- Keeps swinging hoses and cables from wearing through the side of a robot's aluminium upper arm.
- Datum: the arm's axis, with angles counted from the top down one side.
- Seat: round, 166 mm across and 71 mm long, with M6 threads at its middle at 20° and 160°.
- Neighbour: a bracket plate on the other side of the arm begins near the top and bottom. Its edge stands 86 mm from the axis.
- Hoses touch the arm mostly round 90°, and rub as the wrist turns.
- Weld spatter; the band is to be replaced on site, with the hoses in place.
- 1500 a year.

The band is meant to wear in place of the arm, so it is a separate strip of S235, harder than the casting and cheap to change. It is cut flat by laser and goes through an edge-rounding machine. Its two holes are punched only after that, so that their edges stay square under the screw heads. It is then rolled, rounded side out, to an inside radius of 83 mm.

Only 3 mm lies between the seat and the bracket's edge. Sheet of 2 mm leaves 1 mm free.

It covers 5° to 175°, the whole side where the hoses hang. Because it stops short of a half circle, it slips on from the side, and nothing on the arm has to come off. It is 68 mm wide and stays on the flat of the seat, clear of the blends at both ends.

The two 6.6 mm holes lie at 20° and 160°, so the screw heads are well away from the middle, where the rubbing is worst.

The band's edges stand 2 mm proud of the seat. Left square from the laser, they could cut a hose or cable that swings across them. The outer edges therefore have a radius of 1 mm all round, half the sheet's thickness, and so do the four corners.

CAD program (CadQuery, mm):

```python
"""Chafe band. z runs along the arm's axis, counted from the elbow joint; x points to the top, where the angles start."""

import math
import cadquery as cq

CLEAR = {3: 3.4, 4: 4.5, 5: 5.5, 6: 6.6, 8: 9, 10: 11, 12: 13.5, 16: 17.5, 20: 22}
GUARD_SHEET = 2


def polar(radius, angle):
    return radius * math.cos(math.radians(angle)), radius * math.sin(math.radians(angle))


BAND_RADIUS, BAND_X, BAND_SCREWS = 83, (752, 820), (20, 160)
BAND_EDGE = 1  # radius of the edges that hoses swing across


def rolled(radius, arc, start, end):
    """Sheet rolled about z."""
    first, last = arc
    middle, outer = (first + last) / 2, radius + GUARD_SHEET
    return (
        cq.Workplane("XY", origin=(0, 0, start))
        .moveTo(*polar(radius, first))
        .lineTo(*polar(outer, first))
        .threePointArc(polar(outer, middle), polar(outer, last))
        .lineTo(*polar(radius, last))
        .threePointArc(polar(radius, middle), polar(radius, first))
        .close()
        .extrude(end - start)
    )


def outside(edge):
    middle = edge.positionAt(0.5)
    return math.hypot(middle.x, middle.y) > BAND_RADIUS + 0.5


# The outer edges and the four corners; those on the seat and round the holes stay square
band = rolled(BAND_RADIUS, (5, 175), *BAND_X).edges().filter(outside).fillet(BAND_EDGE)

for angle in BAND_SCREWS:
    plane = cq.Plane(origin=(0, 0, sum(BAND_X) / 2), xDir=(0, 0, 1), normal=(*polar(1, angle), 0))
    screw = cq.Workplane(plane).circle(CLEAR[6] / 2).extrude(BAND_RADIUS + GUARD_SHEET + 2)
    band = band.cut(screw)

result = band
```
